This is the right-hand track frame member of a tracked carrier, 300 a year. Datum: x rearward from the sprocket axis, z up from the floor, y outward from the track's middle.

It holds two 160 mm rollers at x 200 and 510, z 110, and a 234 x 20 mm idler at x 782, z 150, which slides 36 mm forward and 15 back. Each wheel comes assembled, 123.6 mm wide over its spacers, on a 19.97 mm axle with shoulders 130 mm apart and 40 mm washers outside; it must go in whole. The track runs 80 mm from the roller axes, and its teeth overhead hang to z 229.

Square 40 mm cross tubes meet the inboard side at x 163, z 147, and at x 440 and 702, z 182. Two M12 screws draw the idler's axle back and hold it against the track's pull; their 12 mm lugs are welded to the walls and web inside the rear end, at x 778 to 790. Worst loads: 4.3 kN forward on the idler, 770 N sideways on a roller. Keep 80 mm off the ground.

An inverted U carries both ends of every axle and lets the rollers in from below. I fold it from 4 mm S235: 132 mm outside gives 124 inside, so a wheel set has 0.2 mm of play a side and the nuts close it. The web's top at z 210 is 19 mm under the sagging track teeth, and its underside clears the rollers by 16. The lower edge is at z 90.

All openings are lasered in the flat. Roller slots, 20.5 mm wide, open downward, so weight seats the axles on the round ends. The idler's slot opens to the rear, with its round end centred at x 746. The web has a 52 mm gap from x 630 back, because the idler stands up through it; fully forward, the wheel still clears the gap's end by 13 mm.

The front edge reaches just past the first cross tube, leaving wall for its weld. Four long slots 16 mm wide go in the outer wall only.

The part in build123d (millimetres):

```python
"""Right beam."""

from build123d import *

CUT = Mode.SUBTRACT
ROLLER_X = (200, 510)
ROLLER_Z = 110
IDLER_X, IDLER_Z = 782, 150
SLIDE_FORWARD = 36
BEAM_W, BEAM_T, BEAM_BEND = 132, 4, 4
BEAM_BOTTOM, BEAM_TOP = 90, 210
BEAM_NOSE, BEAM_FRONT, BEAM_REAR = 136, 143, 802
BEAM_STEP = (160, 185)  # heights between which the nose is cut back
BEAM_CORNER = 8
SLOT_X, SLOT_W = (357, 646), 16
SLOT_ROWS = ((177, 122), (119, 100))  # height, length
IDLER_GAP_X, IDLER_GAP_W = 630, 52
AXLE_HOLE, MOUTH = 20.5, 1.5  # under the washers the axles' slots open to the edge, with a lead-in
AXLE_D = 19.97


def outline(points):
    """A polygon; a third number rounds that corner."""
    if sum(a[0] * b[1] - a[1] * b[0] for a, b in zip(points, [*points[1:], points[0]])) < 0:
        points = points[::-1]
    with BuildSketch() as sketch:
        Polygon(*[p[:2] for p in points], align=None)
        for p in points:
            if len(p) > 2:
                fillet(sketch.vertices().sort_by_distance((*p[:2], 0))[0], p[2])
    return sketch.sketch


def prism(sketch, start, end, axis="Z", mode=Mode.ADD):
    """Extrudes a sketch along an axis; the sketch has the other two coordinates, in the order x, y, z."""
    plane, way = {"X": (Plane.YZ, 1), "Y": (Plane.XZ, -1), "Z": (Plane.XY, 1)}[axis]
    extrude(plane.offset(way * start) * sketch, amount=end - start, dir=plane.z_dir * way, mode=mode)


def slab(length, width, corner, x=0, y=0):
    with BuildSketch() as sketch:
        with Locations((x, y)):
            RectangleRounded(length, width, corner)
    return sketch.sketch


def channel(width, height, t, r):
    """Section of a bent U: the web's outer face on the first axis, the legs up."""
    w = width / 2
    return outline([(-w, height), (-w, 0, r + t), (w, 0, r + t), (w, height), (w - t, height), (w - t, t, r), (t - w, t, r), (t - w, height)])


def beam_wall():
    """Outline of a beam's wall from the top down, as (x, z, corner radius)."""
    return [(BEAM_FRONT, BEAM_TOP), (BEAM_FRONT, BEAM_STEP[1], 30), (BEAM_NOSE, BEAM_STEP[0], 30), (BEAM_NOSE, BEAM_BOTTOM, BEAM_CORNER), (BEAM_REAR, BEAM_BOTTOM, BEAM_CORNER), (BEAM_REAR, BEAM_TOP)]


def axle_slots():
    """In a beam's wall: down from each roller, and back from the idler's foremost place. A roller's axle bears on its slot's round end; the idler's meets it only when fully forward."""
    r, play = AXLE_HOLE / 2, (AXLE_HOLE - AXLE_D) / 2
    ways = [(x, ROLLER_Z, -90, ROLLER_Z - BEAM_BOTTOM) for x in ROLLER_X] + [(IDLER_X - SLIDE_FORWARD, IDLER_Z, 0, BEAM_REAR - IDLER_X + SLIDE_FORWARD)]
    with BuildSketch() as sketch:
        for x, z, turn, length in ways:
            half = [(play, r), (length - MOUTH, r), (length + 1, r + MOUTH + 1)]
            with Locations(Pos(x, z) * Rot(0, 0, turn)):
                add(outline(half + [(a, -b) for a, b in half[::-1]]))
                with Locations((play, 0)):
                    Circle(r)
    return sketch.sketch


def make_left_beam():
    with BuildPart() as beam:
        prism(Pos(0, BEAM_TOP) * Rot(0, 0, 180) * channel(BEAM_W, BEAM_TOP - BEAM_BOTTOM, BEAM_T, BEAM_BEND), BEAM_NOSE, BEAM_REAR, "X")
        prism(outline(beam_wall()), -BEAM_W, BEAM_W, "Y", Mode.INTERSECT)
        prism(slab(2 * (BEAM_REAR - IDLER_GAP_X), IDLER_GAP_W, BEAM_CORNER, BEAM_REAR), BEAM_TOP - 2 * BEAM_T, BEAM_TOP, mode=CUT)
        with BuildSketch(Plane.XZ):  # slots in the outer wall
            for z, length in SLOT_ROWS:
                with Locations(*[(x, z) for x in SLOT_X]):
                    SlotOverall(length, SLOT_W)
        extrude(amount=BEAM_W, mode=CUT)
        prism(axle_slots(), -BEAM_W, BEAM_W, "Y", CUT)
    return beam.part


with BuildPart() as beam:
    add(make_left_beam())
    mirror(about=Plane.XZ, mode=Mode.REPLACE)

result = beam.part
```
